Fingers work the water drain under a compressed-air filter bowl with this part, which must also end the opening after two turns and keep the water off the fingers. Its datum is the lower end of the fixed drain body, 8 mm in diameter: when shut, the valve stem's shoulder lies 1.6 mm below it, with a knurled tail under the shoulder 3.94 mm in diameter over the knurl and 5 mm long, from whose 2.2 mm bore the water leaves; the stem rises 1.6 mm as it opens, and a retaining clip 14 mm across lies 2.2 mm above the datum and must not be touched. The drain runs wet at 5 to 60 °C, and the yearly need is 100,000.

Grip, end stop and spout are asked of one small part. It is turned from brass bar, because it is wetted at every draining and must not rust; the bore is reamed for the press fit.

The outside is 11.5 mm in diameter and 10.5 mm long, with 36 straight grooves for wet fingers.

A recess at the top, 8.4 mm wide and 1.6 mm deep, slides over the 8 mm drain body. After two turns its floor meets the body's end and stops the stem. The rim is then still 0.6 mm below the clip.

The 3.9 mm bore grips the tail over 5 mm with 0.04 mm of interference. That fit has to hold at the open stop, where the thread tries to draw the tail out of the knob. Below it a 6 mm mouth runs on for 3.9 mm, so the water leaves underneath, away from the fingers on the knurl.

The model, in CadQuery:

```python
"""Drain knob. Pressed on the stem's knurl. The floor of its recess meets the body when the cock is open."""

from math import sqrt
import cadquery as cq

AXIS_Z = 117
DRAIN_D = 8
COCK_Z = -106.5
KNURL_D = 11.5
KNURLS = 36
COCK_H = AXIS_Z + COCK_Z
DRAIN_P = 0.8
DRAIN_TURNS = 2
DRAIN_MOUTH = 6
DRAIN_LIFT = DRAIN_TURNS * DRAIN_P
STEM_FIT = 3.9
STEM_FIT_L = 5

part = (
    cq.Workplane("XY")
    .circle(KNURL_D / 2)
    .extrude(-COCK_H)
    .faces(">Z")
    .edges()
    .chamfer(0.7)
    .faces("<Z")
    .edges()
    .chamfer(0.5)
)

# straight knurl
knurl = (
    cq.Workplane("XY")
    .polarArray(KNURL_D / 2, 0, 360, KNURLS)
    .polygon(4, 0.3 * sqrt(2))
    .extrude(-COCK_H)
)
part = part.cut(knurl)

part = (
    part.faces(">Z")
    .workplane(origin=(0, 0, 0))
    .cboreHole(STEM_FIT, DRAIN_D + 0.4, DRAIN_LIFT)
    .faces("<Z")
    .workplane(origin=(0, 0, -COCK_H))
    .hole(DRAIN_MOUTH, COCK_H - DRAIN_LIFT - STEM_FIT_L)
)

result = part
```
